This part joins a prosthetic hand to its turning wrist coupling. Heights are from the hand's flange, which has a 10 mm bore and three M3 threads at 13 mm radius, at 60, 180 and 300 degrees. The coupling, 19 mm in bore, turns on the part from 9.7 to 19.7 mm, and a standard circlip for a 19 mm shaft keeps it on. Four 4 mm balls press on the coupling's track at 16.5 mm radius, at 90, 120, 270 and 345 degrees, each on a 30 N spring 3.9 mm across and 6.6 mm long. A 2 mm stop pin stands at 12 mm radius and 0 degrees. A barbed connector for a 14 mm bore sits from 10 to 22 mm, and its leads pass into the hand through a plastic bush, 7.4 mm across up to 2.6 mm and 13 mm across from there to 9.9 mm. The forearm is 50 mm across. The wearer may push 880 N through the joint, and turning takes up to 3.3 N m. Mass matters. 800 a year.

Nearly every surface is round about one axis, so the plate is turned from both sides in 7075, which is light and strong enough for the thin hub.

A spigot of 9.96 mm centres it in the flange. The rim is 50 mm, to match the forearm, and the neck is 39 mm up to 9.6 mm, 0.1 mm short of the coupling. Its broad end face takes the 880 N.

The hub is 18.88 mm, to run in the coupling. At the circlip groove, 18 mm across, 2 mm of wall remains round the connector's bore.

The ball bores go right through, 4.1 mm wide, so the springs stand on the flange and need no floor. Screw heads are sunk to leave 5 mm of metal below. Four pockets, 7 mm wide and 7.6 mm deep, take out about 3 g from the hand's side. The rim has ten notches.

The part in FreeCAD (millimetres):

```python
"""Wrist plate."""

import math
import FreeCAD as App
import Part
from FreeCAD import Vector

PRESS = 0.02  # interference of press fits
RUN = 0.04  # play of turned running fits, off the shaft
SMALL_PIN = 2
FLANGE_BORE = 10
PLATE_D, PLATE_RIM_D, NECK_D, HUB_D, HUB_BORE, LEAD_BORE = 50, 48, 39, 19, 14, 7.5
RIM_END = 2.6
PLATE_END = 5
NECK_END = 9.6
CLIP_SEAT = 19.7
WRIST_END = 22
RIM_NOTCHES, RIM_NOTCH_D, RIM_NOTCH_R, RIM_NOTCH_DEPTH, PLATE_SPIGOT = 10, 5, 24.5, 2.3, 2
CLIP_GROOVE_D = 18
CLIP_GROOVE = 1.3
BOLT_R, BOLT_ANGLES = 13, (60, 180, 300)
POCKET_D, POCKET_R, POCKET_DEPTH, POCKET_ANGLES = 7, 13.8, 7.6, (27, 148, 213, 245)  # they lighten the wrist plate from the hand's side
INDEX_R = 16.5
INDEX_ANGLES = (90, 120, 270, 345)
STOP_R = 12
DETENT_BORE = 4.1


def polar(r, angle):
    return r * math.cos(math.radians(angle)), r * math.sin(math.radians(angle))


def revolved(profile):
    """A turned piece from its half section, as (diameter, z)."""
    points = [Vector(d / 2, 0, z) for d, z in profile]
    face = Part.Face(Part.makePolygon(points + points[:1]))
    return face.revolve(Vector(0, 0, 0), Vector(0, 0, 1), 360)


def cylinder(d, x, y, bottom, top):
    return Part.makeCylinder(d / 2, top - bottom, Vector(x, y, bottom))


HUB, SPIGOT = HUB_D - 3 * RUN, FLANGE_BORE - RUN
PLATE_HUB_SIDE = [(HUB - 0.6, WRIST_END), (HUB, WRIST_END - 0.3), (HUB, NECK_END), (NECK_D, NECK_END), (NECK_D, PLATE_END), (PLATE_D - 1, PLATE_END), (PLATE_D, PLATE_END - 0.5)]
PLATE_HAND_SIDE = [(SPIGOT - 0.6, -PLATE_SPIGOT), (SPIGOT, 0.3 - PLATE_SPIGOT), (SPIGOT, 0), (PLATE_RIM_D, 0), (PLATE_RIM_D, RIM_END), (PLATE_D - 0.6, RIM_END), (PLATE_D, RIM_END + 0.3)]

plate = revolved([(LEAD_BORE, -PLATE_SPIGOT), *PLATE_HAND_SIDE, *PLATE_HUB_SIDE[::-1], (HUB_BORE, WRIST_END), (HUB_BORE, RIM_END), (LEAD_BORE, RIM_END)])

groove = cylinder(2 * HUB_D, 0, 0, CLIP_SEAT, CLIP_SEAT + CLIP_GROOVE)
groove = groove.cut(cylinder(CLIP_GROOVE_D, 0, 0, CLIP_SEAT - 1, CLIP_SEAT + CLIP_GROOVE + 1))
plate = plate.cut(groove)

for i in range(RIM_NOTCHES):
    plate = plate.cut(cylinder(RIM_NOTCH_D, *polar(RIM_NOTCH_R, i * 360 / RIM_NOTCHES), 0, RIM_NOTCH_DEPTH))
for a in BOLT_ANGLES:
    plate = plate.cut(cylinder(3.4, *polar(BOLT_R, a), -1, WRIST_END))
    plate = plate.cut(cylinder(6, *polar(BOLT_R, a), PLATE_END, WRIST_END))
for a in INDEX_ANGLES:
    plate = plate.cut(cylinder(DETENT_BORE, *polar(INDEX_R, a), -1, WRIST_END))
for a in POCKET_ANGLES:
    plate = plate.cut(cylinder(POCKET_D, *polar(POCKET_R, a), 0, POCKET_DEPTH))
plate = plate.cut(cylinder(SMALL_PIN - PRESS, STOP_R, 0, -1, WRIST_END))

result = plate.removeSplitter()
Part.show(result)
```
